This link of a painting robot joins the shoulder reducer to the elbow reducer and carries 59 kg at and beyond the elbow, centred 112 mm inboard of the reducers' output faces, with peak torques of 2,500 N·m at the shoulder and 1,000 N·m at the elbow. With x along the link from the shoulder axis and z to its back, both output faces lie in one plane: 156 mm across with eight M12 on a 120 mm circle at x = 0, and 124 mm with eight M10 on a 90 mm circle at x = 780, with the reducer cases 8 mm behind. Two 40 mm stop buffers on 24 mm cores with M12 screws stand at (120, 56) and (678, −54), covers of 220 and 172 mm close the outer side, a cable bundle in 41 mm rubber grips enters at the back at x = 215 and leaves at the front at x = 665, and 200 are needed a year in a solvent booth. Two hose clips with M6 screws sit on the outer side at (165, 8) and (495, 4), and 8 mm gauge pins enter from the inner side at (−120, 0) and (706, 74) to set the joints to zero. An M5 earth terminal sits among the shoulder screws, and the grease behind each reducer output is closed in by an M8 x 1 plug.

The load hangs to one side, so it twists the link as well as bending it. A closed hollow section resists both and also hides the cables. Ductile iron, sand-cast flat, gives that shape in one piece, with walls of 6 mm between the hubs and 7 mm round them.

One core forms the inside. It rests in both hub openings and in the two 40 mm cable mouths, so it is held at four places.

The hubs are 280 and 212 mm across. Each reducer output sits in a recess 4 mm deep that centres it, on a flange 16 mm thick. The outer openings, about 176 and 136 mm, let a key reach every screw: the M12 heads end at 138 mm and the M10 heads at 106 mm. A 6 mm blend leads each mounting boss into its hub.

The buffer cores stand 8 mm deep in sockets, so that the sideways push of a blow goes into the casting and not into the screws. The blow lands above the sockets, though, so it also tips the cores, and the screws must hold that in tension.

The model, in build123d:

```python
"""Lower arm."""

import math
from bisect import bisect
from collections import namedtuple
from functools import cache
from itertools import accumulate
from build123d import *

X, Y, Z = Vector(1, 0, 0), Vector(0, 1, 0), Vector(0, 0, 1)
PITCH = {3: 0.5, 4: 0.7, 5: 0.8, 6: 1, 8: 1.25, 10: 1.5, 12: 1.75, 16: 2}  # ISO 261, coarse
CLEAR = {3: 3.4, 4: 4.5, 5: 5.5, 6: 6.6, 8: 9, 10: 11, 12: 13.5, 16: 18}  # ISO 273, medium
CAP_HEAD = {3: (5.5, 2.5), 4: (7, 3), 5: (8.5, 4), 6: (10, 5), 8: (13, 6), 10: (16, 8), 12: (18, 10), 16: (24, 14)}  # ISO 4762: across, key
DRAFT = 1.5  # degrees, on all patterns
STOCK = 3  # on cast faces that are machined
LEAD_IN = 0.5  # chamfer of seats and shaft ends
SLIP = 0.05  # a spigot is so much under its bore
ZERO_PIN = 8
DRILL_POINT = 140
Cut = namedtuple("Cut", "kind up points d depth over cored pitch", defaults=(0, 0, 0))


def drilled(up, points, d, depth, over=0):
    return Cut("drill", up, [Vector(p) for p in points], d, depth, over)


def tapped(up, points, d, depth, pitch=None):
    return Cut("tap", up, [Vector(p) for p in points], d, depth, pitch=pitch or PITCH[d])


def counterbored(up, points, d, depth, over=0):
    """A flat seat for a screw head."""
    return Cut("counterbore", up, [Vector(p) for p in points], d, depth, over)


def faced(up, centre, d, over, cored=0, depth=0):
    """A round flat, or a recess that nothing fits."""
    return Cut("face", up, [Vector(centre)], d, depth, over, cored)


def bored(up, centre, d, depth, cored=0):
    """An H7 seat with its lead-in."""
    return Cut("bore", up, [Vector(centre)], d, depth, 0, cored)


def polar(radius, angle):
    return radius * math.cos(math.radians(angle)), radius * math.sin(math.radians(angle))


def circle_of(centre, axis, diameter, angles):
    """Points round an axis; angles count from x, or from straight down where the axis is x."""
    plane = Plane(centre, x_dir=-Z if axis == X else X, z_dir=axis)
    return [plane.from_local_coords(polar(diameter / 2, a)) for a in angles]


def spaced(count, first=0):
    return [first + 360 * k / count for k in range(count)]


def shifted(points, by):
    return [Vector(p) + by for p in points]


ARM_L = 780
Reducer = namedtuple("Reducer", "od flange circle screw spigot spigot_h body body_h carrier out out_circle out_screw bore ring")  # z from the case's seat toward the output
SHOULDER_REDUCER = Reducer(222, 24, 204, 10, 180, 20, 184, 41, 156, 49, 120, 12, 22, 94)
ELBOW_REDUCER = Reducer(190, 22, 175, 8, 150, 18, 158, 36, 124, 44, 90, 10, 22, 66)
CARRIER_ANGLES = spaced(8, 22.5)
PILOT_DEPTH = 4  # of the recess that takes a carrier
ARM_BUFFER_D, ARM_BUFFER_CORE, ARM_BUFFER_SUNK, BUFFER_SCREW = 40, 24, 8, 12  # these cores stand in sockets, which take a blow's sideways push off the screws
EARTH_SCREW = 5
ARM_FACE = -112  # y of both carriers
SHOULDER_STOP_R, SHOULDER_STOP_AT, SHOULDER_ZERO_R = 132, 25, 120
ARM_PARTING, ARM_WALL = -162, 6
ARM_ROWS = [(20, -118, 124, -39, 39, 3.5, 0), (90, -106, 116, -40, 40, 3.5, 0), (165, -90, 103, -42, 41, 3.5, 0), (260, -96, 96, -44, 42, 3.2, 0),
            (440, -97, 94, -44, 42, 3.2, 0), (560, -86, 94, -42, 41, 3.2, 0), (670, -92, 92, -40, 40, 3.5, 0), (770, -92, 90, -39, 39, 3.5, 0)]
HUB_HALF, HUB_EDGE, HUB_FLANGE, HUB_RELIEF, HUB_LAND = 48, 14, 16, 5, -208
HUB_ROOT = 6  # the blend round the bosses that sit on the carriers
Hub = namedtuple("Hub", "x r opening cover relief reducer")  # relief: the hollow behind the carrier that takes its grease
SHOULDER_HUB, ELBOW_HUB = Hub(0, 140, 176, 220, 88, SHOULDER_REDUCER), Hub(ARM_L, 106, 136, 172, 58, ELBOW_REDUCER)
HUBS = (SHOULDER_HUB, ELBOW_HUB)
COVER_ANGLES = spaced(6, 30)
COVER_BRIM = 9
ELBOW_STOP_R, ELBOW_STOP_AT, ELBOW_ZERO = 116, 28, 74  # ELBOW_ZERO: its pin lies so far behind and below the axis
ARM_PORTS = ((215, 101), (665, -96))
PORT_D = 40
ARM_BOSS_FACES = [faced(Y, (h.x, ARM_FACE + PILOT_DEPTH, 0), h.reducer.carrier + 32, STOCK, h.relief - 4) for h in HUBS]
ARM_PILOTS = [bored(Y, (h.x, ARM_FACE + PILOT_DEPTH, 0), h.reducer.carrier + SLIP, PILOT_DEPTH, h.relief - 4) for h in HUBS]
ARM_CARRIER_HOLES = [drilled(Y, circle_of((h.x, ARM_FACE, 0), Y, h.reducer.out_circle, CARRIER_ANGLES), CLEAR[h.reducer.out_screw], HUB_FLANGE + 4) for h in HUBS]
ARM_CARRIER_SEATS = [counterbored(-Y, shifted(holes.points, -Y * HUB_FLANGE), CAP_HEAD[h.reducer.out_screw][0] + 2, 0, STOCK) for h, holes in zip(HUBS, ARM_CARRIER_HOLES)]
ARM_GREASE_SEATS = counterbored(-Y, [(h.x, ARM_FACE - HUB_FLANGE, 0) for h in HUBS], 18, 0, STOCK)
ARM_GREASE_PORTS = tapped(-Y, ARM_GREASE_SEATS.points, 8, HUB_FLANGE, 1)
ARM_BUFFER_SEATS = counterbored(Y, circle_of((0, ARM_FACE, 0), Y, 2 * SHOULDER_STOP_R, [-SHOULDER_STOP_AT]) + circle_of((ARM_L, ARM_FACE, 0), Y, 2 * ELBOW_STOP_R, [180 - ELBOW_STOP_AT]), ARM_BUFFER_D + 6, 0, STOCK)
ARM_BUFFER_SOCKETS = [faced(Y, p, ARM_BUFFER_CORE + SLIP, 0, 0, ARM_BUFFER_SUNK) for p in ARM_BUFFER_SEATS.points]
ARM_BUFFER_HOLES = tapped(Y, shifted(ARM_BUFFER_SEATS.points, -Y * ARM_BUFFER_SUNK), BUFFER_SCREW, 22)
ARM_ZERO_HOLES = drilled(Y, shifted([(-SHOULDER_ZERO_R, 0, 0), (ARM_L - ELBOW_ZERO, 0, ELBOW_ZERO)], Y * (ARM_PARTING + HUB_HALF)), ZERO_PIN, 8)  # reamed to their floors
ARM_EARTH_SEAT = counterbored(-Y, [(SHOULDER_REDUCER.out_circle / 2, ARM_FACE - HUB_FLANGE, 0)], 23, 0, STOCK)
ARM_EARTH_HOLE = tapped(-Y, ARM_EARTH_SEAT.points, EARTH_SCREW, 9)
ARM_COVER_FACES = [faced(-Y, (h.x, HUB_LAND, 0), h.cover + 4, 2, h.opening - 10) for h in HUBS]
ARM_COVER_HOLES = [tapped(-Y, circle_of((h.x, HUB_LAND, 0), Y, h.cover - 2 * COVER_BRIM, COVER_ANGLES), 5, 11) for h in HUBS]
ARM_CLIP_SEATS = counterbored(-Y, [(165, HUB_LAND, 8), (495, HUB_LAND, 4)], 30, 0, STOCK)
ARM_CLIP_HOLES = tapped(-Y, ARM_CLIP_SEATS.points, 6, 19)


def outline(corners):
    """A face from corners (x, y) or (x, y, radius)."""
    runs = []
    for before, corner, after in zip([corners[-1], *corners], corners, [*corners[1:], corners[0]]):
        at, radius = Vector(corner[:2]), corner[2] if len(corner) > 2 else 0
        back, on = (Vector(before[:2]) - at).normalized(), (Vector(after[:2]) - at).normalized()
        half = math.radians(back.get_angle(on)) / 2
        reach, sag = radius / math.tan(half), radius / math.sin(half) - radius
        runs.append([at + back * reach, at + (back + on).normalized() * sag, at + on * reach] if radius else [at])
    edges = []
    for run, following in zip(runs, [*runs[1:], runs[0]]):
        if len(run) == 3:
            edges.append(Edge.make_three_point_arc(*run))
        if (following[0] - run[-1]).length > 1e-6:
            edges.append(Edge.make_line(run[-1], following[0]))
    face = Face(Wire(edges))
    return face if face.normal_at().Z > 0 else -face


def toward(origin, axis):
    """The place whose z points along axis."""
    return Plane(origin, x_dir=-Z if abs(axis.X) > 0.9 else X, z_dir=axis).location


def spun(corners, origin=(0, 0, 0), axis=Z):
    """A solid of revolution from corners (radius, height[, corner radius])."""
    return toward(origin, axis) * Solid.revolve(Plane.XZ * outline(corners), 360, Axis.Z)


def boss(origin, axis, d, height, edge=0):
    """A round boss that narrows by twice the draft."""
    return spun([(0, 0), (d / 2, 0), (d / 2 - height * math.tan(math.radians(2 * DRAFT)), height, edge), (0, height)], origin, axis)


def cutter(cut):
    """What one of a feature's holes takes away, as corners (radius, height)."""
    r, top, floor = cut.d / 2, cut.over + 0.2, -cut.depth
    point = lambda radius, z: [(radius, z), (0, z - radius / math.tan(math.radians(DRILL_POINT / 2)))]
    if cut.kind == "drill":
        return [(0, top), (r, top), *point(r, floor)]
    if cut.kind == "ream":
        return [(0, top), (r, top), (r, floor), (r - 0.1, floor), *point(r - 0.1, floor - 1)]
    if cut.kind == "tap":
        core = r - cut.pitch / 2
        return [(0, top), (r, top), (r, floor), (core, floor), *point(core, floor - 2 * cut.pitch)]
    inner = cut.cored / 2 if cut.kind in ("ring", "groove") else 0
    if cut.kind in ("bore", "ring"):
        return [(inner, top), (r + LEAD_IN + top, top), (r, -LEAD_IN), (r, floor), (inner, floor)]
    return [(inner, top), (r, top), (r, floor), (inner, floor)]


def machine(*cuts):
    """Takes the features out of the part being built, in their order."""
    for cut in cuts:
        add([spun(cutter(cut), point, cut.up) for point in cut.points], mode=Mode.SUBTRACT)


def loft_section(x, y0, y1, z0, z1, n, mid, slope, side):
    """The outline across X at x: y0 to y1 wide at height mid, z0 to z1 high. n: 2 an ellipse, 6 nearly square. Both halves lean in from mid by slope, the draft."""
    y, half, edges = (y0 + y1) / 2, (y1 - y0) / 2, []
    for high in (z1 - mid, z0 - mid):
        lean = min(slope * abs(high), 0.6 * half)
        turns = [k * math.pi / 400 for k in range(401)]
        rise = [abs(math.sin(t)) ** (2 / n) if 0 < k < 400 else 0 for k, t in enumerate(turns)]
        fine = [Vector(x, y + (half - lean * r) * math.copysign(abs(math.cos(t)) ** (2 / n), math.cos(t)), mid + high * r) for t, r in zip(turns, rise)]
        run = [0, *accumulate((b - a).length for a, b in zip(fine, fine[1:]))]
        spots = [(bisect(run, s := run[-1] * k / 12) - 1, s) for k in range(1, 12)]
        points = [fine[0], *(fine[i] + (fine[i + 1] - fine[i]) * ((s - run[i]) / (run[i + 1] - run[i])) for i, s in spots), fine[-1]]
        ways = [Vector(0, -lean, way * high).normalized() * (run[-1] / 12) for way in (1, -1)]
        edges.append(Edge.make_spline(points, ways, parameters=list(range(13)), scale=False))
    return Wire([edges[side < 0], Edge.make_line((x, y0, mid), (x, y1, mid))] if side else edges)


def even(rows):
    """Rows at even steps, on curves that pass through the given ones and never overshoot them."""
    steps = [math.hypot(b[0] - a[0], max(abs(v - u) for u, v in zip(a[1:5], b[1:5]))) for a, b in zip(rows, rows[1:])]
    rates = [[(v - u) / h for u, v in zip(a, b)] for a, b, h in zip(rows, rows[1:], steps)]
    slopes = [rates[0], *([2 * p * q / (p + q) if p * q > 0 else 0 for p, q in zip(a, b)] for a, b in zip(rates, rates[1:])), rates[-1]]
    out, count = [], 20
    for i in range(count):
        s, k = i * sum(steps) / (count - 1), 0
        while k < len(steps) - 1 and s > steps[k]:
            s, k = s - steps[k], k + 1
        t, h = s / steps[k], steps[k]
        out.append([(1 + 2 * t) * (1 - t) ** 2 * a + t * (1 - t) ** 2 * h * p + t * t * (3 - 2 * t) * b + t * t * (t - 1) * h * q for a, b, p, q in zip(rows[k], rows[k + 1], slopes[k], slopes[k + 1])])
    return out


def lofted(rows, wall=0.0, side=0, at=Plane.XY):
    """A smooth solid along X through rows (x, y0, y1, z0, z1, n, mid); with wall, the room inside it."""
    rows = [(x, y0 + wall, y1 - wall, z0 + wall, z1 - wall, n, mid) for x, y0, y1, z0, z1, n, mid in rows]
    return Solid.make_loft([at * loft_section(*r, math.tan(math.radians(DRAFT)), side) for r in even(rows)])


ARM_PLANE = Plane((0, ARM_PARTING, 0), x_dir=X, z_dir=Y)
PORT_MOUTHS = [(Vector(x, ARM_PARTING, z), math.copysign(1, z) * Z) for x, z in ARM_PORTS]  # each with the way out


@cache
def arm_body():
    lean, top = HUB_HALF * math.tan(math.radians(DRAFT)), ARM_FACE + PILOT_DEPTH + STOCK
    with BuildPart() as body:
        add(lofted(ARM_ROWS, at=ARM_PLANE))
        for hub in HUBS:
            centre = Vector(hub.x, ARM_PARTING, 0)
            add(spun([(0, -HUB_HALF), (hub.r - lean, -HUB_HALF, HUB_EDGE), (hub.r, 0), (hub.r - lean, HUB_HALF, HUB_EDGE), (0, HUB_HALF)], centre, Y))
            add(boss(centre + Y * 30, Y, hub.reducer.carrier + 24, top - ARM_PARTING - 30))
            fillet(body.edges(Select.NEW), HUB_ROOT)
            add(boss((hub.x, top, 0), -Y, hub.relief, top - ARM_FACE + HUB_RELIEF, 3), mode=Mode.SUBTRACT)
        add([boss(p - Y * 24, Y, ARM_BUFFER_D + 6, 24 + STOCK) for p in ARM_BUFFER_SEATS.points])
        add(boss(ARM_ZERO_HOLES.points[1] - Y * 30, Y, 24, 30, 2))
        add([boss(p + Y * 16, -Y, 26, 16 + STOCK) for p in ARM_CLIP_SEATS.points])
        add([boss(mouth - out * 36, out, PORT_D + 16, 36, 2) for mouth, out in PORT_MOUTHS])
    return body.part


@cache
def arm_rooms():
    with BuildPart() as room:
        add(lofted(ARM_ROWS, ARM_WALL, at=ARM_PLANE))
        for hub in HUBS:
            centre, r, half = Vector(hub.x, ARM_PARTING, 0), hub.r - ARM_WALL - 1, HUB_HALF - ARM_WALL - 1
            add(spun([(0, -HUB_HALF - 40), (hub.opening / 2 - 3, -HUB_HALF - 40), (hub.opening / 2, -half + 3), (r, -half + 3, 8), (r, half, 8), (0, half)], centre, Y))
            add(boss(centre + Y * HUB_HALF, -Y, hub.reducer.carrier + 6, ARM_PARTING + HUB_HALF - ARM_FACE + HUB_FLANGE + 2, 4), mode=Mode.SUBTRACT)
        add([boss(p, -Y, 36, 24, 3) for p in ARM_BUFFER_SEATS.points] + [boss(p, -Y, 20, 16, 3) for p in ARM_ZERO_HOLES.points], mode=Mode.SUBTRACT)
        add([toward(mouth - out * 22, out) * Solid.make_cylinder(PORT_D / 2, 62) for mouth, out in PORT_MOUTHS])
    return [room.part]


with BuildPart() as arm:
    add(arm_body())
    add(arm_rooms(), mode=Mode.SUBTRACT)
    machine(*ARM_BOSS_FACES, *ARM_PILOTS, *ARM_CARRIER_HOLES, ARM_BUFFER_SEATS, *ARM_BUFFER_SOCKETS, ARM_BUFFER_HOLES, ARM_ZERO_HOLES)
    machine(*ARM_COVER_FACES, *ARM_CARRIER_SEATS, *ARM_COVER_HOLES, ARM_GREASE_SEATS, ARM_GREASE_PORTS, ARM_CLIP_SEATS, ARM_CLIP_HOLES, ARM_EARTH_SEAT, ARM_EARTH_HOLE)

result = arm.part
```
